Design the 80 L clean-water tank of a scrubbing robot. Datum: floor, nose (y rearward), centreline (x).

- It sits on a chassis 440 mm wide, top at z 423; M5 screws come up at x ±170, y 590 and 900. Beside the chassis there is room down to z 220, but only to z 227 from y 290 to 535, where the sweep unit and its motor come up when lifted.
- A waste tank holding 70 kg stands on it, on a plane that climbs 6° rearward through y 310, z 618. That tank's sump is 180 mm wide, runs from y 420 to 920 and reaches down to z 590; it needs 4 mm of side play.
- An electronics wall stands ahead at y 250, leaning back 14° above z 440. Hoses fill the space behind y 965. Covers allow x ±300 up to z 450, lean in above that to ±289 at z 690, and round the rear corners at about R160.
- Two pumps draw from below at x ±268, y 752. Filling is from the left, at y 588.

Covers and panels are screwed to it. Detergent may get in. 300 a year, from one affordable tool.

Only a hollow moulding can use this space, and at 300 a year rotomoulding gives it from one cheap tool. Polyethylene, 7 mm thick, stands detergent and knocks.

The tank is a saddle. Its tunnel is 472 mm wide at the roof, 16 mm clear of the chassis on each side, and rests on it at z 423. Two legs, about 60 mm wide at the top and 55 mm at the floor, hang beside the chassis to z 230. They hold water low down, and the pumps' outlets in their floors empty them almost fully. The lifted sweep unit's motor comes up to z 224.5, and to z 226.2 when it is slid up to tighten its belt. It could strike a floor at z 226, so both floors lie at z 230, 3.8 mm above it; that costs about 0.2 L.

The top follows the 6° plane and carries the waste tank over most of its area. A trough 188 mm wide at its floor takes the sump with 4 mm on each side. The rear wall stops at y 962, and a recess on the left takes the filler spout.

All inner and outer corners are rounded, because powder does not fill sharp ones evenly. Polyethylene shrinks as it cools, and would grip the tool at upright sides of tunnel, trough and recess. So these have 1.5° of taper, opening toward the mouth: 5 mm on each side of the tunnel, which takes about 0.6 L from the legs. Fourteen 18 mm holes take blind welded bosses, so no water reaches the threads.

The model, in FreeCAD:

```python
"""Clean tank."""

import math
import FreeCAD as App
import Part
from FreeCAD import Vector

LEFT, RIGHT = 1, -1
SIDES = (LEFT, RIGHT)
X, Y, Z = Vector(1, 0, 0), Vector(0, 1, 0), Vector(0, 0, 1)
WALL = 3  # formed covers, after the draw
GLUE = 0.1
HALF_WIDTH = 349.5
SKIRT_SCREW = (331, 790, 338)  # x of the pillar's end, y, z
REAR_COVER = [(100, HALF_WIDTH, 1065, 205), (236, HALF_WIDTH, 1065, 205), (372, 339, 1058, 198), (400, 309, 1051, 171), (440, 307, 1046.5, 166), (950, 277.3, 1017.3, 165)]  # z, side, back, corner radius
REAR_SCREWS = [(582, 25), (328, 27)]  # z, angle round the corner
TANK_WALL = 7
TANK_HALF, TANK_KNEE = 299, 440
TANK_TAPER = [(200, 3.6), (330, 2), (460, 1.4), (590, 5.8), (720, 16)]  # the clean tank's side by height
TANK_FRONT, FRONT_LEAN = 252, 14.4
TANK_REAR, TANK_REAR_R = 1038, 160
TANK_LOW = 230  # the lifted sweep motor comes up to 226.2 with its belt set
STEP_Y = 962
SEAM_AT, SEAM_RISE = (310, 618), 6
TUNNEL_HALF, TUNNEL_TOP = 236, 423  # the clean tank straddles the chassis; half width at the roof
DRAFT = 1.5  # tunnel, trough and recess open toward the mouth, so that the shrinking tank comes off the tool
KEEL = (90, 420, 930, 590)  # half width, front, 10 behind the rear, bottom of the waste tank's sump
RECESS_X, SPOUT_LOW = 192, 586
SPOUT_Y = (486, 690)
GAUGE_Y, GAUGE_Z = 598, (358, 570)
FLAP = (817, 448, 78, 64)
TANK_SCREW_X, REAR_CROSS_Y = 170, 900
DECK_PIN_Y = 590
TANK_PLAY = 4  # side play of the waste tank's sump in the trough
TANK_BOSS_D = 18
PILLAR = 30
BACK_PANEL_Y = 994
BACK_SCREWS = (125, 470)
OUTLET_AT = (268, 752)
FILL_AT = (245, 588)
VENT_AT = (170, 650)


def sin(a):
    return math.sin(math.radians(a))


def cos(a):
    return math.cos(math.radians(a))


def tan(a):
    return math.tan(math.radians(a))


def between(rows, at, column=1, key=0):
    """A column of a table, read on straight lines between its rows."""
    k = min(max(sum(r[key] <= at for r in rows), 1), len(rows) - 1)
    a, b = rows[k - 1], rows[k]
    return a[column] + (b[column] - a[column]) * (at - a[key]) / (b[key] - a[key])


def rising(at, rise, y):
    return at[1] + (y - at[0]) * tan(rise)


def both_sides(half):
    """A symmetric outline from its +u half."""
    return [*half, *((-p[0], *p[1:]) for p in reversed(half) if p[0])]


def flared(u0, u1, floor, mouth, r=0):
    """An outline whose sides open by the draft from floor to mouth."""
    out = abs(mouth - floor) * tan(DRAFT)
    return [(u0, floor, r), (u1, floor, r), (u1 + out, mouth, r), (u0 - out, mouth, r)]


def outline(points, u, v, start):
    """A wire of lines and corner arcs, drawn along u and v from start."""
    at, bends = [start + u * p[0] + v * p[1] for p in points], []
    for k, p in enumerate(points):
        r = p[2] if len(p) > 2 else 0
        if not r:
            bends.append((at[k],))
            continue
        a = (at[k - 1] - at[k]).normalize()
        b = (at[(k + 1) % len(at)] - at[k]).normalize()
        half = a.getAngle(b) / 2
        reach = r / math.tan(half)
        middle = (a + b).normalize() * (r / math.sin(half) - r)
        bends.append((at[k] + a * reach, at[k] + middle, at[k] + b * reach))
    edges = []
    for bend, following in zip(bends, bends[1:] + bends[:1]):
        if len(bend) == 3:
            edges.append(Part.Arc(*bend).toShape())
        if (following[0] - bend[-1]).Length > 1e-5:
            edges.append(Part.LineSegment(bend[-1], following[0]).toShape())
    return Part.Wire(edges)


def prism(points, u, v, start, along):
    return Part.Face(outline(points, u, v, start)).extrude(along)


def rod(at, axis, d, low, high):
    return Part.makeCylinder(d / 2, high - low, at + axis * low, axis)


def sharp_edges(part, angle=20):
    sharp = []
    for edge in part.Edges:
        if edge.Length <= 0.01:
            continue
        faces = part.ancestorsOfType(edge, Part.Face)
        if len(faces) != 2:
            continue
        middle = edge.valueAt(edge.getParameterByLength(edge.Length / 2))
        a, b = [f.normalAt(*f.Surface.parameter(middle)) for f in faces]
        if math.degrees(a.getAngle(b)) > angle:
            sharp.append(edge)
    return sharp


def flipped(v, side):
    return Vector(side * v.x, v.y, v.z)


def left_right(u, v):
    return [(side * u, v) for side in SIDES]


def tank_front(z):
    return TANK_FRONT + max(z - TANK_KNEE, 0) * tan(FRONT_LEAN)


def round_rear(z, angle):
    """A point on the left rear cover's corner, and the normal there."""
    def spot(z):
        side, back, r = (between(REAR_COVER, z, k) for k in (1, 2, 3))
        return Vector(side - r + r * cos(angle), back - r + r * sin(angle), z)

    return spot(z), Vector(-sin(angle), cos(angle), 0).cross(spot(z + 1) - spot(z)).normalize()


def rounded(solid, r):
    return solid.makeFillet(r, sharp_edges(solid))


def hollow(x0, x1, y0, y1, low, r):
    """A rounded block that opens upward from its floor, to beyond the tank's top."""
    core = prism(flared(x0, x1, low, 800), X, Z, Vector(), Y * 1200)
    core = core.common(prism(flared(y0, y1, low, 800), Y, Z, X * -500, X * 1000))
    return rounded(core.removeSplitter().Solids[0], r)


def clean_tank_outside():
    half, front, _, bottom = KEEL
    sections = [
        outline(both_sides([(TANK_HALF - inward, 200), (TANK_HALF - inward, TANK_REAR - inward, TANK_REAR_R)]), X, Y, Z * z)
        for z, inward in TANK_TAPER
    ]
    tank = Part.makeLoft(sections, True, False, False, 8)
    profile = [
        (296, TANK_LOW, 30),
        (STEP_Y, TANK_LOW, 20),
        (STEP_Y, rising(SEAM_AT, SEAM_RISE, STEP_Y), 20),
        (tank_front(SEAM_AT[1]), rising(SEAM_AT, SEAM_RISE, tank_front(SEAM_AT[1])), 20),
        (TANK_FRONT, TANK_KNEE, 60),
        (TANK_FRONT, 350, 60),
    ]
    tank = tank.common(prism(profile, Y, Z, X * -400, X * 800)).removeSplitter().Solids[0]
    tank = rounded(tank, 14).removeSplitter()
    for tool in (
        prism(flared(-TUNNEL_HALF, TUNNEL_HALF, TUNNEL_TOP, 100, 12), X, Z, Vector(), Y * 1100),
        hollow(-half - TANK_PLAY, half + TANK_PLAY, front - 14, 1100, bottom - 3, 22),
        hollow(RECESS_X, 400, SPOUT_Y[0] - 2, SPOUT_Y[1] + 2, SPOUT_LOW, 16),
    ):
        tank = tank.cut(tool).removeSplitter()
    return rounded(tank.Solids[0], 9).removeSplitter().Solids[0]


def up(spots, z):
    return [(Vector(x, y, z), Z * -1) for x, y in spots]


def mirrored(seats):
    return [(flipped(at, side), flipped(axis, side)) for side in SIDES for at, axis in seats]


def shifted(seats, by):
    return [(at + axis * by, axis) for at, axis in seats]


rear_seats = [round_rear(z, angle) for z, angle in REAR_SCREWS]
INSERTS = [
    # clean tank
    *up([at for y in (DECK_PIN_Y, REAR_CROSS_Y) for at in left_right(TANK_SCREW_X, y)], TUNNEL_TOP),
    # skirt
    *mirrored([(Vector(*SKIRT_SCREW) - X * PILLAR, X)]),
    # rear cover
    *mirrored(shifted(rear_seats[:1], -WALL - GLUE)),
    *mirrored(shifted(rear_seats[1:], -WALL - PILLAR)),
    # back panel
    *[(Vector(x, BACK_PANEL_Y - PILLAR, z), Y) for x, z in left_right(*BACK_SCREWS)],
    # flap
    *[(Vector(TANK_HALF - 1, FLAP[0] + u, FLAP[1] + v), X) for u, v in left_right(FLAP[2] / 2 - 10, FLAP[3] / 2 - 10)],
]
PORTS = {
    "outlet": (up(left_right(*OUTLET_AT), TANK_LOW), 16),
    "vent": ([(Vector(VENT_AT[0], STEP_Y, VENT_AT[1]), Y)], 16),
    "gauge": ([(Vector(TANK_HALF + 1 - between(TANK_TAPER, z), GAUGE_Y, z), X) for z in GAUGE_Z], 12),
    "low switch": ([(Vector(-70, STEP_Y, 470), Y)], 16),
}


def tank_holes():
    """Point, axis and diameter of each drilled hole."""
    ports = [(*seat, d) for seats, d in PORTS.values() for seat in seats]
    return [*((at, axis, TANK_BOSS_D) for at, axis in INSERTS), *ports]


FILL_HOLE, DRILLED = (Vector(*FILL_AT, SPOUT_LOW), Z, 50), TANK_WALL + 10

outside = clean_tank_outside()
inside = outside.makeOffsetShape(-TANK_WALL, 0.0001, inter=True)
tank = outside.cut(inside)
tank = tank.cut([rod(at, axis, d, -DRILLED, 3) for at, axis, d in (*tank_holes(), FILL_HOLE)])

result = tank.removeSplitter()
Part.show(result)
```
